Inside a robot's computer box a 2.5 inch hard disk stands on its long edge to save floor. It needs a holder that shields it from the drive's vibration.

- Disk: 100 x 70 x 9.5 mm, 100 g; M3 holes on 76.6 x 61.7 mm. Its middle lies 39 mm above the box floor.
- Rubber dampers, bought: they snap into 6.5 mm holes in 1.2 mm sheet; lips 10 mm across.
- Floor: two M3 studs, 60 mm apart about the disk's middle, 12 mm behind the plane that the dampers bear on.
- Computer board: begins 28 mm behind that plane.
- Width: within the disk's 100 mm, as its plug leaves at one end.
- The disk's circuit side faces the holder and needs air.
- Shock: 5 g any way. One per robot, 200 a year.

The dampers call for 1.2 mm sheet, so this becomes an L of DC01, laser-cut, folded once and zinc plated.

The upright is 92 mm wide and 76 mm high. That leaves 7.7 mm from the damper holes' centres to the sides and 6 mm to the top, enough for the 5 mm radius of the lips. The foot runs 20 mm back toward the computer and stops 8 mm short of its board. Its two 3.4 mm holes drop over the studs, and the nuts go on from above.

A window of 56.6 x 47.7 mm lets air at the disk's circuit board. The two strips beside it are the weak spot. At 5 g the disk pulls with 5 N, half of it at the upper holes, 55 mm above the window's lower edge: 137 N mm / 8.5 mm³ = 16 MPa.

The model, in CadQuery:

```python
"""Disk bracket, placed as in the robot.

The box floor lies at z = 119, the plane that the dampers bear on at x = 66, and the disk's middle at y = 48. The computer is toward +x.
"""

import cadquery as cq

SIDES = (-1, 1)  # left, right
SHEET = 1.2  # chassis and brackets
THIN = 1  # box floor
CLEAR = {3: 3.4, 4: 4.5, 5: 5.5, 6: 6.6}  # clearance holes, ISO 273
DECK = 118
BOX_FLOOR = DECK + THIN
DISK, DISK_HOLES, DISK_AT = (100, 70, 9.5), (76.6, 61.7), (66, 48, 158)  # SFF-8201, standing on edge
DISK_FOOT, DISK_STUD_PITCH = 20, 60
MOUNT_HOLE = 6.5
DISK_STUDS = [(DISK_AT[0] + 12, DISK_AT[1] + side * DISK_STUD_PITCH / 2) for side in SIDES]

x, y, z = DISK_AT
top = z + DISK[1] / 2 + 2

bracket = (
    cq.Workplane("XZ", origin=(0, y, 0))
    .moveTo(x, top)
    .lineTo(x, BOX_FLOOR + 2 * SHEET)
    .tangentArcPoint((2 * SHEET, -2 * SHEET))
    .lineTo(x + DISK_FOOT, BOX_FLOOR)
    .lineTo(x + DISK_FOOT, BOX_FLOOR + SHEET)
    .lineTo(x + 2 * SHEET, BOX_FLOOR + SHEET)
    .tangentArcPoint((-SHEET, SHEET))
    .lineTo(x + SHEET, top)
    .close()
    .extrude(DISK[0] / 2 - 4, both=True)
)

window = (
    cq.Workplane("YZ", origin=DISK_AT)
    .rect(DISK_HOLES[0] - 20, DISK_HOLES[1] - 14)  # lets air at the disk's board
    .extrude(SHEET)
    .edges("|X")
    .fillet(5)
)
mount_holes = (
    cq.Workplane("YZ", origin=DISK_AT)
    .rarray(*DISK_HOLES, 2, 2)
    .circle(MOUNT_HOLE / 2)
    .extrude(SHEET)
)
stud_holes = (
    cq.Workplane("XY", origin=(0, 0, BOX_FLOOR))
    .pushPoints(DISK_STUDS)
    .circle(CLEAR[3] / 2)
    .extrude(SHEET)
)

result = bracket.cut(window).cut(mount_holes).cut(stud_holes)
```
